An M10 screw presses a coil spring down onto a robot's wheel arm, and this part passes the force from the screw's tip to the spring's upper end. The spring is 32 mm outside and 23 mm inside, with a closed end, and stands upright on the screw's axis. It pushes with 440 N as fitted and between about 310 and 570 N as the arm swings 2.5° each way. The screw turns against the part while the spring is being set. Yearly need: 240, for indoor use with some damp.

Everything here is round about one axis, so the seat is turned from free-cutting bar, parted off and zinc plated against the damp.

A flange of 32 mm covers the spring's closed end and is 4 mm thick. Below it a 22.5 mm pilot reaches 12 mm into the coil, with 0.25 mm of play a side, and a small chamfer leads it in. The pilot keeps the coil centred while the arm tilts its lower end.

The screw's tip sits in a flat-bottomed hole, 10.5 mm wide and 8 mm deep. The hole keeps the seat from sliding off the screw, and puts the thrust 4 mm below the plane where the spring pushes, so the seat does not tend to tip. Under the hole 8 mm of steel remain. On the tip's 8 mm flat, 570 N makes 11 MPa, so the seat needs no hardening.

CAD program (FreeCAD, mm):

```python
"""Spring seat."""

import FreeCAD as App
import Part
from FreeCAD import Vector

DOWN = Vector(0, 0, -1)
SPRING_D = 32
SEAT_T = 4
SEAT_PILOT_D = 22.5
SEAT_PILOT_L = 12
SEAT_HOLE_D = 10.5
SEAT_HOLE_L = 8


def sink(shape, d, spots, way, deep):
    """Blind holes, from the spots along way."""
    return shape.cut([Part.makeCylinder(d / 2, deep, Vector(*p), way) for p in spots])


def spin(profile):
    """Revolves a list of (diameter, z)."""
    points = [Vector(d / 2, 0, z) for d, z in profile]
    face = Part.Face(Part.makePolygon([*points, points[0]]))
    return face.revolve(Vector(0, 0, 0), Vector(0, 0, 1), 360)


SEAT_OUT = [(SEAT_PILOT_D - 2, -SEAT_PILOT_L), (SEAT_PILOT_D, 1 - SEAT_PILOT_L), (SEAT_PILOT_D, 0), (SPRING_D, 0), (SPRING_D, SEAT_T)]

p = spin([(0, -SEAT_PILOT_L), *SEAT_OUT, (0, SEAT_T)])
p = sink(p, SEAT_HOLE_D, [(0, 0, SEAT_T)], DOWN, SEAT_HOLE_L)

result = p
Part.show(result)
```
